Ten robot cables run in a free loop at a shoulder joint that swings 225°. Design the piece that grips them at each end of the loop, so that they neither creep nor chafe.

The cables lie in two layers. One layer has three bundles 5 mm across and two 6 mm across, side by side; the other has five of 4.5 mm. They are braided and have no jacket.

Each grip sits in a window 44 × 16 mm with 5.5 mm corner radii, through a wall 8 mm thick. Measured from the window's centre, the cables pass through the middle, with their layers along the 44 mm side. One window is in aluminium, the other in plastic.

The cables already have their contacts on and are part of a long harness, so the piece must go on from the side. Expect grease traces and dust. Two go into each robot: 600 a year.

The grip has to hold by squeeze alone, so the piece is rubber and a little too large for its seat. Nitrile stands the grease.

Outside it measures 45 × 17 mm with 6 mm corners, 0.5 mm over the window on every side. Pressed in, it closes on the cables and stays put without screws. Its 8 mm thickness fills the wall.

The slot is 26.5 × 10 mm. The wider layer measures 3 × 5 + 2 × 6 = 27 mm, and the two layers are up to 6 + 4.5 = 10.5 mm deep, so the slot is 0.5 mm tight both ways where the 6 mm bundles lie. At the 5 mm ones the layers are only 5 + 4.5 = 9.5 mm deep, 0.5 mm less than the slot; there the grip comes from the window, which presses the block 1 mm flatter. The slot's corners have 2 mm radii.

A 0.5 mm slit from the slot to one long edge lets the block open round the finished harness; the window then holds it shut. The profile is the same all through, so it is cut by water jet from 8 mm sheet and needs no mould. A laser would char the edges of nitrile this thick.

The part in CadQuery (millimetres):

```python
"""Turret grommet."""

import cadquery as cq

CHEEK_WINDOW = (44, 16)
GROMMET = 8
GROMMET_SQUEEZE = 0.5
GROMMET_SLIT = 0.5
GROMMET_SLOTS = [(26.5, 10), (9, 9.5)]  # they grip ten and four cables
FAR = 300  # beyond any piece


def rounded(size, r, thick):
    """A rectangular block with rounded upright edges."""
    return cq.Workplane("XY").box(*size, thick, centered=(True, True, False)).edges("|Z").fillet(r)


def cheek_window(thick, grow=0):
    return rounded([side + 2 * grow for side in CHEEK_WINDOW], 5.5 + grow, thick)


slot = GROMMET_SLOTS[0]
r = 2

result = (
    cheek_window(GROMMET, GROMMET_SQUEEZE)
    .cut(rounded(slot, r, GROMMET))
    .cut(cq.Workplane("XY").box(GROMMET_SLIT, FAR, GROMMET, centered=(True, False, False)))
)
```
